This is the visible upper skin of an underwater scooter, over its electronics and wings. With x from the centre plane, y aft and z up from the feet, it meets the frame along an arch that falls from z = 130 at the middle to 117 at x = 152, and ends on two tapered ducts, 107 mm across at y = −44 and 100 at y = 22, whose axes run aft and 5° outward from (±197, −70, 67). The frame offers holes for thread-forming screws 2.9 × 9.5, which are driven from below and stand 7.5 mm out of it, at (±62, −38, 139.5), (±62, 12, 131.5), (±116, −30, 126.5) and (±146, −3, 122.5), and a 6 mm wide hook with its front face at y = −161.5 and a 0.95 mm barb forward at z = 120. Rims of 6.3 mm bore, 1.2 mm high, stand round the four holes at x = ±62 and locate the skin. At the tail the frame's edge has a notch 18.5 mm wide, in which the latch's slider rises to z = 127.2. The skin must stop a rising latch at (0, 90.2, 127.2), seat its 6 mm spring at z = 131.5, and let a 28 × 18 mm window through at (0, 67, 148.5), tilted 25° aft, with its 33 mm square case glued to the inner face. Plugs below reach z = 157 within 30 mm of the centre. It floods, sees sun and salt, and 4,000 are needed a year.

Water stands on both sides, so the skin carries no depth pressure and 2.5 mm is enough. ASA keeps its colour in sunlight, and 4,000 a year pay for an injection mould.

Eight bosses meet the frame's holes. They are 5.8 mm across with a 2.4 mm bore that runs up to the skin. That leaves a 1.7 mm wall, thinner than the skin, so the visible face is less likely to sink over them.

At the bow the frame offers no screw, so a loop 13 mm wide and 1.2 mm thick snaps over the hook; its opening is 7.2 mm wide. At the tail, a 9.4 mm tube stops the latch, and a cross of 1.4 mm ribs inside it seats the spring.

The window's opening leaves 0.3 mm all round at its inner face and flares outward, so that the mould can form it from above. Four slots of 2 × 8 mm near the tail let trapped air out once the nose is dipped by more than 25°; held level, they lie about 30 mm below the crown, and air stays in it. A fifth slot of the same size must be added at the crown's highest point, at x = 0 and y = −29, to let that air out. A flat land, 12 mm wide, on the tail's rim takes the gate; it hangs 0.8 mm below the joint, in the frame's notch.

CAD program (CadQuery, mm):

```python
"""Top shell."""

import math
import cadquery as cq

SIDES = (-1, 1)
FORWARD = (0, -1, 0)
WALL = 2.5
DRAFT = 1.0
PLAY = 0.25  # between mouldings that pass each other
RIM_Z = 130
ARCH = [(50, RIM_Z), (75, 129.2), (108, 125.5), (152, 117.3), (200, 106.5), (240, 96)]  # x, z of the wing's rim
PLAN_FRONT = [(0, -171), (17, -168), (30.5, -160.5), (38.5, -147.5), (43, -130), (47.8, -108), (53, -82), (61, -60.5), (78, -46.5), (100, -43.5), (125, -43), (150, -44), (169.5, -46)]
PLAN_TIP, TIP_BLEND = [(182, -32), (196, -18.5), (193.5, 3)], 2  # the tip's point, between two arcs that lie on the duct
PLAN_REAR = [(0, 104), (21.5, 102), (39.5, 93.5), (48, 80), (53, 62), (61, 46), (78, 36), (100, 32), (125, 30), (150, 28), (183, 22.5)]
COVER_ROWS = [(-176, 124.5, 133), (-141, 137.5, 148), (-106, 149, 158.5), (-71, 156.7, 166.3), (-36, 160.5, 170), (-1, 160, 168.5), (34, 155.5, 162.5), (69, 147, 152.5), (108, 131.5, 137.5)]  # y, z of crease, z of crown
CREASE_X, SHOULDER_SLOPE = 42, 51
WING_ROWS = [(47, -106, -68, 148, 82), (53, -82, -57, 150, 62), (61, -60.5, -45, 151, 46), (78, -46.5, -32, 150, 36), (100, -43.5, -24, 146.5, 32), (125, -43, -20.5, 141, 30), (150, -44, -19, 134.3, 28), (175, -46.5, -18.5, 127, 24), (200, -50, -18.5, 119.1, 19)]  # x, y leading, y and z of crease, y trailing
LEADING_SKIRT, TRAILING_SKIRT = [(47, 2.8), (61, 2.8), (100, 1.4), (150, 1.4), (175, 1), (200, -1.5)], [(47, 2.8), (150, 2.8), (175, 3.4), (200, 7)]  # x, height of the edge over the rim
FACET_BULGE, BACK_BULGE = [(47, 1.5), (125, 1.5), (150, 1.2), (175, 0.4), (200, 0.2)], [(47, 3), (150, 3), (175, 2.4), (200, 1.2)]  # x, height of the arc
SHELL_SCREWS = [(62, -38, 139.5), (62, 12, 131.5), (116, -30, 126.5), (146, -3, 122.5)]  # x, y, z of the bosses' ends
SHELL_BOSS_D, SHELL_PILOT_D, SHELL_RIB = 5.8, 2.4, 1.4  # short, thin and cored to the skin, so that the gloss doesn't sink
GATE_LIP_W, GATE_LIP_Z, GATE_LIP_H, GATE_Y = 12, RIM_Z - 0.8, 2.4, PLAN_REAR[0][1] + 0.15  # a flat land on the tail's rim takes a deep gate
CATCH_Y = -161.5
CATCH_Z = 120
CATCH_W = 6
CATCH_H = 4
LOOP_W, LOOP_T, LOOP_FOOT = CATCH_W + 7, 1.2, CATCH_Z - 3  # the cover's loop that snaps over the frame's hook
DISPLAY_Y, DISPLAY_Z, DISPLAY_TILT, SCOOP_W = 67, 148.5, 25, 54  # the flat that carries the display
WINDOW_W, WINDOW_L = 28, 18
SPRING_D = 6
DUCT_X, DUCT_Y, DUCT_Z, TOE = 197, -70, 67, 5
DUCT_FROM = 6.5
DUCT_TO = 113
DUCT_LINE = [(53.8, DUCT_FROM), (53.3, 35), (52.2, 60), (50.4, 85), (47.5, DUCT_TO)]  # r, z
LATCH_Y = 90.2
LATCH_TRAVEL = 5.2
SLEEVE_TOP = 120
LATCH_SEAT = 131.5
LATCH_TOP = SLEEVE_TOP + 2


def tan(degrees):
    return math.tan(math.radians(degrees))


def polar(r, degrees):
    return r * math.cos(math.radians(degrees)), r * math.sin(math.radians(degrees))


def between(table, x):
    """The value that a table of (x, value) has at x."""
    (x0, v0), (x1, v1) = next(((a, b) for a, b in zip(table, table[1:]) if x <= b[0]), table[-2:])
    return v0 + (v1 - v0) * (x - x0) / (x1 - x0)


def peg(tip, d, length, draft=DRAFT):
    """A round upright boss or hole, d across at its tip, that widens toward its root."""
    tip = cq.Vector(*tip)
    if draft:
        solid = cq.Solid.makeCone(d / 2, d / 2 + length * tan(draft), length, tip)
    else:
        solid = cq.Solid.makeCylinder(d / 2, length, tip)
    return cq.Workplane(obj=solid)


def pad(plane, width, length, radius, height, draft=DRAFT):
    """A rounded rectangle on a plane, raised along its normal; it narrows by the draft."""
    less = height * tan(draft)
    foot = cq.Sketch().rect(width, length).vertices().fillet(radius)
    top = cq.Sketch().rect(width - 2 * less, length - 2 * less).vertices().fillet(max(radius - less, 0.3))
    return cq.Workplane(plane).placeSketch(foot, top.moved(cq.Location(cq.Vector(0, 0, height)))).loft(ruled=True)


def level(z, x=0, y=0):
    return cq.Plane((x, y, z), (1, 0, 0), (0, 0, 1))


def half_line(points, pattern, z, inset):
    """A fair curve from the centre plane through points on the +x side, moved toward the pod's middle by inset."""
    spots = [cq.Vector(x, y, z) for x, y in points]
    steps = [0.0]
    for a, b in zip(pattern, pattern[1:]):
        steps.append(steps[-1] + math.dist(a, b))
    last = (spots[-1] - spots[-2]) * (1 / (steps[-1] - steps[-2]))
    ways = [cq.Vector(1, 0, 0), *((b - a).normalized() + (c - b).normalized() for a, b, c in zip(spots, spots[1:], spots[2:])), last]
    hand = 1 if points[0][1] < 0 else -1
    spots = [spot + cq.Vector(-way.y, way.x, 0).normalized() * (inset * hand) for spot, way in zip(spots, ways)]
    return cq.Edge.makeSpline(spots, tangents=[ways[0], last], parameters=steps, scale=False)


def thruster_plane(side):
    """z aft along the thruster's axis, x away from the pod."""
    across, along = polar(1, TOE)
    return cq.Plane((side * DUCT_X, DUCT_Y, DUCT_Z), (side * across, -along, 0), (side * along, across, 0))


def duct_bodies(more=0.0):
    line = [(r + more, z) for r, z in DUCT_LINE]
    body = (
        cq.Workplane("XZ")
        .moveTo(0, DUCT_FROM)
        .lineTo(*line[0])
        .spline(line[1:], includeCurrent=True)
        .lineTo(0, DUCT_TO)
        .close()
        .revolve(360, (0, 0, 0), (0, 1, 0))
        .val()
    )
    return [body.moved(cq.Location(thruster_plane(side))) for side in SIDES]


def arch_line(sketch):
    return sketch.spline(ARCH, tangents=[(1, 0), (1, -0.27)])


def rim_z(x):
    line = arch_line(cq.Workplane("XZ")).val()
    return min(RIM_Z, between([(p.x, p.z) for p in (line.positionAt(k / 50) for k in range(51))], abs(x)))


def under_arch():
    """All that lies below the joint between top shell and frame."""
    sketch = cq.Workplane("XZ", origin=(0, -230, 0)).moveTo(0, -30).lineTo(0, RIM_Z).lineTo(*ARCH[0])
    right = arch_line(sketch).lineTo(ARCH[-1][0], -30).close().extrude(-400)
    return right.mirror("YZ", union=True).val()


def plan_outline(z, inset):
    front, rear = (half_line([*points[:-1], (points[-1][0] - inset * less, points[-1][1])], points, z, inset) for points, less in ((PLAN_FRONT, 0.5), (PLAN_REAR, 0.7)))
    before, tip, after = (cq.Vector(x - 1.1 * inset, y + 0.3 * inset, z) for x, y in PLAN_TIP)
    corner = front.endPoint()
    leading = front.trim(0, front.paramAt(1 - TIP_BLEND / front.Length()))
    ahead, behind = (cq.Edge.makeSpline(spots, parameters=[0, 0.5, 1]) for spots in ([corner, before, tip], [tip, after, rear.endPoint()]))
    ahead = ahead.trim(ahead.paramAt(TIP_BLEND / ahead.Length()), 1)
    blend = cq.Edge.makeBezier([leading.endPoint(), corner, ahead.startPoint()])
    half = [leading, blend, ahead, behind, rear]
    return cq.Wire.assembleEdges([*half, *(edge.mirror("YZ") for edge in reversed(half))])


def plan_body(inset=0.0, lean=2.0):
    """The outline of cover and wings seen from above, as a drafted prism."""
    return cq.Solid.makeLoft([plan_outline(z, inset + (z - RIM_Z) * tan(lean)) for z in (100, 175)], True)


def cover_body(wall=0.0):
    """The pod's crown between two creases, with a sloping shoulder on each side."""
    sections = []
    for k, (y, crease, crown) in enumerate(COVER_ROWS):
        before, after = COVER_ROWS[max(k - 1, 0)], COVER_ROWS[min(k + 1, len(COVER_ROWS) - 1)]
        sink = wall * math.hypot(1, (after[2] - before[2]) / (after[0] - before[0]))
        x, z, reach = CREASE_X - 0.5 * wall, crease - 0.9 * sink, 30
        sections.append(
            cq.Workplane("XZ", origin=(0, y, 0))
            .moveTo(-x, z)
            .threePointArc((0, crown - sink), (x, z))
            .lineTo(x + reach, z - reach * tan(SHOULDER_SLOPE))
            .lineTo(x + reach, 70)
            .lineTo(-x - reach, 70)
            .lineTo(-x - reach, z - reach * tan(SHOULDER_SLOPE))
            .close()
            .val()
        )
    return cq.Solid.makeLoft(sections)


def wing_bodies(wall=0.0):
    """Each wing: a steep leading facet and a long back that meet in a crease."""
    sections = []
    for k, (x, lead, crease_y, crease_z, trail) in enumerate(WING_ROWS):
        before, after = WING_ROWS[max(k - 1, 0)], WING_ROWS[min(k + 1, len(WING_ROWS) - 1)]
        sweep = [math.hypot(1, (after[i] - before[i]) / (after[0] - before[0])) for i in (1, 2, 4)]
        top_y, top_z = crease_y + 0.45 * wall * sweep[1], crease_z - 1.05 * wall
        lead_z, trail_z = (rim_z(x) + between(skirt, x) for skirt in (LEADING_SKIRT, TRAILING_SKIRT))
        ends = (lead + 0.75 * wall * sweep[0], lead_z - 0.7 * wall), (trail - 0.45 * wall * sweep[2], trail_z - 0.95 * wall)
        front, back = (
            [(top_y + (y - top_y) * t, top_z + (z - top_z) * t + 4 * bulge * t * (1 - t)) for t in (0, 0.65, 1.3)]
            for (y, z), bulge in zip(ends, (between(FACET_BULGE, x), between(BACK_BULGE, x)))
        )
        sections.append(
            cq.Workplane("YZ", origin=(x, 0, 0))
            .spline(front[::-1], parameters=[0, 0.5, 1])
            .spline(back, parameters=[0, 0.5, 1])
            .lineTo(back[-1][0], 80)
            .lineTo(front[-1][0], 80)
            .close()
            .val()
        )
    right = cq.Solid.makeLoft(sections)
    return [right.mirror("YZ"), right]


def display_plane(y=0, z=0):
    """The flat at the cover's tail, with its normal toward the rider; y and z shift it along its own axes."""
    along, fall = polar(1, DISPLAY_TILT)
    plane = cq.Plane((0, DISPLAY_Y, DISPLAY_Z), (1, 0, 0), (0, fall, along))
    return cq.Plane(plane.toWorldCoords((0, y, z)), (1, 0, 0), (0, fall, along))


def top_body(wall=0.0):
    """Cover and wings as one body, down past their rim; with wall, the room inside."""
    scoop = pad(display_plane(10, -wall), SCOOP_W + wall, 110, 8, 12, -40).val()
    return cover_body(wall).cut(scoop).fuse(*wing_bodies(wall)).intersect(plan_body(wall)).clean()


def shell_bosses():
    return [(side * x, y, z) for x, y, z in SHELL_SCREWS for side in SIDES]


def loop_window(length=5):
    """The opening in the cover's loop; it runs forward under the rim."""
    plane = cq.Plane((0, CATCH_Y - PLAY + 0.3, CATCH_Z + CATCH_H / 2 + 0.2), (1, 0, 0), FORWARD)
    return pad(plane, CATCH_W + 1.2, CATCH_H + 0.4, 0.4, length, -DRAFT)


shell = cq.Workplane(obj=top_body().cut(top_body(WALL), under_arch(), *duct_bodies(0.1)))
shell = shell.union(pad(level(GATE_LIP_Z, y=GATE_Y - 1.2), GATE_LIP_W, 2.4, 0.5, GATE_LIP_H))

# screw bosses, and the tube that stops the latch, with a cross in it as the spring's seat: all are hollow up to the skin
posts = [peg(spot, SHELL_BOSS_D, 14, 0.5).cut(peg(spot, SHELL_PILOT_D, 14, 0)) for spot in shell_bosses()]
stop = (0, LATCH_Y, LATCH_TOP + LATCH_TRAVEL)
tube = peg(stop, SPRING_D + 0.6 + 2 * SHELL_RIB, 20, 0.6).cut(peg(stop, SPRING_D + 0.6, 20, -0.6))
for sizes in ((SPRING_D + 2, SHELL_RIB), (SHELL_RIB, SPRING_D + 2)):
    tube = tube.union(pad(level(LATCH_SEAT, y=LATCH_Y), *sizes, 0.3, 9, -0.5))
posts.append(tube)

# the loop under the bow
posts.append(pad(level(LOOP_FOOT, y=CATCH_Y - PLAY - LOOP_T / 2), LOOP_W, LOOP_T, 0.3, 24, -0.55).cut(loop_window()))

mid_skin = top_body(WALL / 2)
for post in posts:
    shell = shell.union(post.intersect(mid_skin))

# opening for the display's window
shell = shell.cut(pad(display_plane(0, -WALL - 0.1), WINDOW_W + 2 * PLAY, WINDOW_L + 2 * PLAY, 2, WALL + 1, -DISPLAY_TILT - 2))

# vents that let the air out of the flooded shell
for x in (-20, -14, 14, 20):
    shell = shell.cut(pad(level(125, x, 92), 2, 8, 0.9, 30, 0))

result = shell
```
